- Closes one side of a small greased gearbox and must come off to replace a gear. 40,000 a year.
- Datum: output shaft axis, z = 0 at the seam; the motor lies toward −x.
- Other half: 1.6 mm pegs, 2 long, at (8.4, ±8.5) and (−7.5, ±9.7); 1.7 mm pilot holes at (−22.8, ±5.3); half a front lug, 5.4 wide and 1.3 thick, ending at x = 16.6, with a 2.8 mm hole at x = 14.
- Shaft: 5.4 mm, with a gear up to z = 7.3. Its other bearing is centred at z = −5.4.
- Fixed gear pin: 2 mm, at x = −11.25, ending at z = 8.6; its top gear also ends at 7.3.
- Motor: 20.1 mm round, 15.1 across flats, front at x = −26.15, with a 6.1 mm boss. A strap with a 5 mm square window, front edge at x = −29.5, holds it.
- Flat mounting plates bear at z = 9.4, over M3 screws at (−20, ±8.75).
- Wheel load: 3.1 N at z = 27.5.

The cover is a shell, half a motor cradle, a shaft bearing and a pin seat in one piece, which at 40,000 a year means a moulding. ABS holds these small fits well enough. The shell's walls are 1.2 mm with 1° draft.

Inside, the bosses over shaft and pin stop at z = 7.45, which gives the gears 0.15 mm end play. The shaft hole is 5.6 mm and only 1.95 mm long. The wheel loads it with 3.1 × (27.5 + 5.4) / (8.4 + 5.4) = 7.4 N, or 7.4 / (5.4 × 1.95) = 0.7 MPa, which is light for a greased plastic bearing.

Peg holes of 1.7 mm line the halves up. The two screw heads sink 2.8 mm, because the mounting plates lie flat over them. The cradle follows the motor's flats with 0.05 mm play a side, so the motor can't turn. A sloped hook on its outside catches the strap's window.

The model, in FreeCAD:

```python
"""Gear cover."""

import math
import FreeCAD as App
import Part
from FreeCAD import Vector

SIDES = (1, -1)  # +y, -y
DRAFT = 1
CASE_W, CASE_HALF, CASE_WALL, CASE_NOSE, CASE_BACK, CASE_CORNER = 23, 9.4, 1.2, 11.4, -26, 5
BULKHEAD_T = 1.4
CRADLE_END, CRADLE_R, CRADLE_FLAT, CRADLE_PLAY = -36.5, 11.3, 8.65, 0.05
HOOK_X, HOOK_L, HOOK_W, HOOK_H = -29.5, 3, 4.6, 1.05
LUG_HOLE_X, LUG_END, LUG_W, LUG_HALF, LUG_HOLE = 14, 16.6, 5.4, 1.3, 2.8
MOUNT_X, MOUNT_PITCH, MOUNT_HOLE, MOUNT_BOSS_D = -20, 17.5, 3.1, 5.4  # the TT gearmotor's two M3 holes
CASE_SCREW_X, CASE_SCREW_Y, CASE_SCREW_BOSS_D, CASE_SCREW_SINK = -22.8, 5.3, 6.2, 2.8
CASE_SCREW_CLEAR = 2.3
CASE_SCREW_HEAD_ROOM = 4.5
PEGS = [(x, s * y) for x, y in ((8.4, 8.5), (-7.5, 9.7)) for s in SIDES]
PEG_D, PEG_L, PEG_BOSS_D, PEG_PLAY = 1.6, 2, 3.6, 0.1
CENTRES = 11.25
OUTPUT_Z = 4.95
OUTPUT_FACE = 2.35
END_PLAY = 0.15
RUN_PLAY = 0.15
PRESS = 0.04
PIN_D = 2
PIN_TOP = 8.6
PIN_BOSS_D = 4.4
SHAFT_BOSS_D = 7.8
SHAFT_D = 5.4
CAN_D = 20.1
CAN_FLATS = 15.1
CAN_BOSS_D = 6.1


def slope(degrees):
    return math.tan(math.radians(degrees))


def flatted(diameter, flats, start, end):
    """A round bar along x with two flats, which face +z and -z."""
    bar = Part.makeCylinder(diameter / 2, end - start, Vector(start, 0, 0), Vector(1, 0, 0))
    return bar.common(Part.makeBox(end - start, 2 * diameter, flats, Vector(start, -diameter, -flats / 2)))


def side_prism(points, half_width):
    """A profile of (x, z) points, extruded to both sides of y = 0."""
    corners = [Vector(x, -half_width, z) for x, z in points]
    return Part.Face(Part.makePolygon(corners + corners[:1])).extrude(Vector(0, 2 * half_width, 0))


MOUNT_HOLES = [(MOUNT_X, s * MOUNT_PITCH / 2) for s in SIDES]
CASE_SCREWS = [(CASE_SCREW_X, s * CASE_SCREW_Y) for s in SIDES]


def case_outline(inset, back, z):
    nose, side, r = CASE_NOSE - inset, CASE_W / 2 - inset, CASE_CORNER - inset
    k = r * (1 - math.sqrt(0.5))
    a, b = Vector(back, -side, z), Vector(nose - r, -side, z)
    c, d = Vector(nose, -side + r, z), Vector(nose, side - r, z)
    e, f = Vector(nose - r, side, z), Vector(back, side, z)
    return Part.Wire([
        Part.LineSegment(a, b).toShape(),
        Part.Arc(b, Vector(nose - k, -side + k, z), c).toShape(),
        Part.LineSegment(c, d).toShape(),
        Part.Arc(d, Vector(nose - k, side - k, z), e).toShape(),
        Part.LineSegment(e, f).toShape(),
        Part.LineSegment(f, a).toShape(),
    ])


def case_block(inset, back, height):
    """The case outline, raised from the seam with draft."""
    lean = slope(DRAFT) * height
    return Part.makeLoft([case_outline(inset, back, 0), case_outline(inset + lean, back + lean, height)], True, True)


def gear_room(pin_seat, shaft_seat):
    """The hollow of a case half; the bosses for pin and shaft reach down to these heights over the seam."""
    depth = CASE_HALF - CASE_WALL
    bosses = [(MOUNT_HOLES, MOUNT_BOSS_D, 0), (CASE_SCREWS, CASE_SCREW_BOSS_D, 0), (PEGS, PEG_BOSS_D, 0), ([(-CENTRES, 0)], PIN_BOSS_D, pin_seat), ([(0, 0)], SHAFT_BOSS_D, shaft_seat)]
    room = case_block(CASE_WALL, CASE_BACK + BULKHEAD_T, depth)
    for places, d, seat in bosses:
        for x, y in places:
            room = room.cut(Part.makeCone(d / 2, d / 2 + slope(DRAFT) * CASE_HALF, CASE_HALF, Vector(x, y, seat)))
    return room.removeSplitter()


def case_half(pin_seat, shaft_seat):
    """What case and cover share: shell, motor cradle, strap hook, front lug and mounting holes. The seam lies on z = 0."""
    lean = slope(DRAFT) * CASE_HALF
    # Cradle for a size 130 motor
    cradle_front = CASE_BACK + BULKHEAD_T / 2
    cradle = flatted(2 * CRADLE_R, 2 * CRADLE_FLAT, CRADLE_END, cradle_front)
    cradle = cradle.cut(flatted(CAN_D + 2 * CRADLE_PLAY, CAN_FLATS + 2 * CRADLE_PLAY, CRADLE_END, cradle_front))
    cradle = cradle.common(side_prism([(CRADLE_END, 0), (0, 0), (0, CASE_HALF), (CRADLE_END + lean, CASE_HALF)], CASE_W))
    hook = side_prism([(HOOK_X - HOOK_L, CRADLE_FLAT), (HOOK_X, CRADLE_FLAT), (HOOK_X, CRADLE_FLAT + HOOK_H), (HOOK_X - 1, CRADLE_FLAT + HOOK_H)], HOOK_W / 2)
    # Shell
    shell = case_block(0, CASE_BACK, CASE_HALF)
    # the bulkhead's motor side leans the other way, toward the core
    leaning = side_prism([(CASE_BACK, 0), (CASE_BACK + BULKHEAD_T, 0), (CASE_BACK + BULKHEAD_T, CRADLE_FLAT), (CASE_BACK - lean, CRADLE_FLAT)], CASE_W)
    leaning = leaning.common(flatted(CAN_D + CASE_WALL, CAN_FLATS + CASE_WALL, CRADLE_END, 0))
    lug_l = LUG_END - CASE_NOSE + CASE_WALL
    lug = Part.makeBox(lug_l, LUG_W, LUG_HALF, Vector(LUG_END - lug_l, -LUG_W / 2, 0))
    lug = lug.makeFillet(0.8, [e for e in lug.Edges if e.BoundBox.ZLength > LUG_HALF / 2])
    lug = lug.cut(Part.makeCylinder(LUG_HOLE / 2, LUG_HALF, Vector(LUG_HOLE_X, 0, 0)))
    half = cradle.fuse(hook).removeSplitter()
    for piece in (shell, leaning, lug):
        half = half.fuse(piece).removeSplitter()
    half = half.cut(gear_room(pin_seat, shaft_seat))
    # centres the motor's boss, and lets the pinion through
    half = half.cut(Part.makeCylinder(CAN_BOSS_D / 2 + CRADLE_PLAY, MOUNT_X - CASE_BACK + 1.5, Vector(MOUNT_X + 0.5, 0, 0), Vector(-1, 0, 0)))
    for x, y in MOUNT_HOLES:
        half = half.cut(Part.makeCone(MOUNT_HOLE / 2 + 0.7 * lean, MOUNT_HOLE / 2, CASE_HALF, Vector(x, y, 0)))
    return half.removeSplitter()


seat = OUTPUT_Z + OUTPUT_FACE + END_PLAY
cover = case_half(seat, seat)
for x, y in PEGS:
    cover = cover.cut(Part.makeCylinder((PEG_D + PEG_PLAY) / 2, PEG_L + 0.5, Vector(x, y, 0)))
cover = cover.cut(Part.makeCylinder((PIN_D + PRESS) / 2, PIN_TOP + 0.05, Vector(-CENTRES, 0, 0)))
cover = cover.cut(Part.makeCylinder((SHAFT_D + 0.05 + RUN_PLAY) / 2, CASE_HALF, Vector(0, 0, 0)))
for x, y in CASE_SCREWS:
    cover = cover.cut(Part.makeCylinder(CASE_SCREW_CLEAR / 2, CASE_HALF, Vector(x, y, 0)))
    cover = cover.cut(Part.makeCylinder(CASE_SCREW_HEAD_ROOM / 2, CASE_SCREW_SINK, Vector(x, y, CASE_HALF - CASE_SCREW_SINK)))

result = cover.removeSplitter()
Part.show(result)
```
